- Closes the middle of a robot's elbow, so that no finger reaches the servo or its stop pin.
- Datum: the elbow axis, x outward along it, arm hanging.
- It stays with the upper arm. A fork swings round it by 90°: legs' inner faces at x ±22, floor 34 from the axis.
- Caps outside the legs continue a ball with half axes of 35 along x and 29 across.
- Servo: 25 wide, from 12 below the axis to 34 above. A steel plate, 26 wide with a disc of 40 round the axis, covers its outer face up to x = +20; a bearing of 27 in it stands out to 21.3. M2.5 screws stand 9.5 ahead and behind, 16 and 30 above the axis.
- Arm channel: comes down to 18 above the axis, x up to 6.
- The upper arm's ring closes round the top of the ball and clears it by 0.1, but by 1 beyond x = ±20, as the caps swing with the fork. Its lower edge lies 16 above the axis in front and 11 behind.
- The stop pin, 3 thick, runs through both legs 18.5 from the axis, so it sweeps out to radius 20. The plate's disc is notched for it.
- A flat lead comes down at x = 7, 16 behind the axis.
- Load: a pressing finger. 240 a year.

To look like one ball with the caps, the cover is the slice of it between x = -21.5 and +21.5, which leaves 0.5 mm to each leg. Its largest radius is 29, so the fork's floor passes 5 mm away.

A thin band with a curved section, open on one side for servo and channel, suits printed PA12. The wall is 2 mm. At the slice's ends the inside still has a radius of 20.5, so the stop pin sweeps past with 0.5 to spare and can stay hidden.

From the axis upward a gap of 27 mm lets the 25 mm servo in, and a wider cut clears the channel. A flat web, 1.5 mm thick, runs up the steel plate. The two upper servo screws hold it through 2.9 mm holes. The lower two already hold the plate, so their heads stand in holes of 5.5. A slot 12 mm wide lets the lead down inside.

The part in FreeCAD (millimetres):

```python
"""Elbow cover."""

import math
import FreeCAD as App
import Part
from FreeCAD import Vector

X = Vector(1, 0, 0)
CLEAR = {2: 2.4, 2.5: 2.9, 3: 3.4, 4: 4.5, 5: 5.5, 6: 6.6}  # clearance holes
ELBOW = Vector(268, -5, 932)  # left arm; the right one is its mirror image
BALL = (35, 29)  # half axes of the elbow ball, along and across its axis
SERVO = dict(w=25, t=34, nose=12, tail=34, horn=20, horn_t=5, pcd=14, m=2.5)
SERVO_HOLES = [(x, y) for x in (16, 30) for y in (-9.5, 9.5)]
FORK_IN = 22
ELBOW_PLATE_T = 3
SERVO_FACE = FORK_IN - SERVO["horn_t"]
SPAR_Z = (950, 1120)
SPAR_EDGE = 274


def block(x0, x1, y0, y1, z0, z1):
    return Part.makeBox(x1 - x0, y1 - y0, z1 - z0, Vector(x0, y0, z0))


def rod(d, at, way, length):
    return Part.makeCylinder(d / 2, length, at, way)


def drill(shape, d, points, way, depth):
    for p in points:
        shape = shape.cut(rod(d, Vector(*p), way, depth))
    return shape


def ball(grow=0):
    """The elbow's ball about the origin, with its axis along X."""
    a, b = BALL[0] + grow, BALL[1] + grow
    at = lambda degrees: Vector(a * math.cos(math.radians(degrees)), b * math.sin(math.radians(degrees)), 0)
    curve = Part.BSplineCurve()
    curve.interpolate([at(degrees) for degrees in range(15, 166, 15)])
    lines = Part.makePolygon([at(165), Vector(at(165).x, 0, 0), Vector(at(15).x, 0, 0), at(15)])
    section = Part.Face(Part.Wire([curve.toShape()] + lines.Edges))
    return section.revolve(Vector(0, 0, 0), X, 360).rotated(Vector(0, 0, 0), X, 75)


web, end = SERVO_FACE + ELBOW_PLATE_T, FORK_IN - 0.5
cover = ball().common(block(-end, end, -40, 40, -40, 40))
cover = cover.cut(ball(-2))
cover = cover.cut(block(-30, web, -13.5, 13.5, 0, 40))
cover = cover.cut(block(-30, SPAR_EDGE - ELBOW.x + 0.5, -40, 40, SPAR_Z[0] - ELBOW.z - 0.4, 40))  # room for the arm's channel, hidden by the upper arm's ring
cover = cover.fuse(block(web, end, -30, 30, 14.5, 30).common(ball(-1)))
cover = cover.fuse(block(web, end, -13, 13, 14.5, SERVO["tail"])).removeSplitter()
cover = drill(cover, 5.5, [(web, y, x) for x, y in SERVO_HOLES[:2]], X, 6)
cover = drill(cover, CLEAR[2.5], [(web, y, x) for x, y in SERVO_HOLES[2:]], X, 6)
cover = cover.cut(block(0, 12, -18, 18, 10, 40))  # the forearm's lead

result = cover.removeSplitter()
Part.show(result)
```
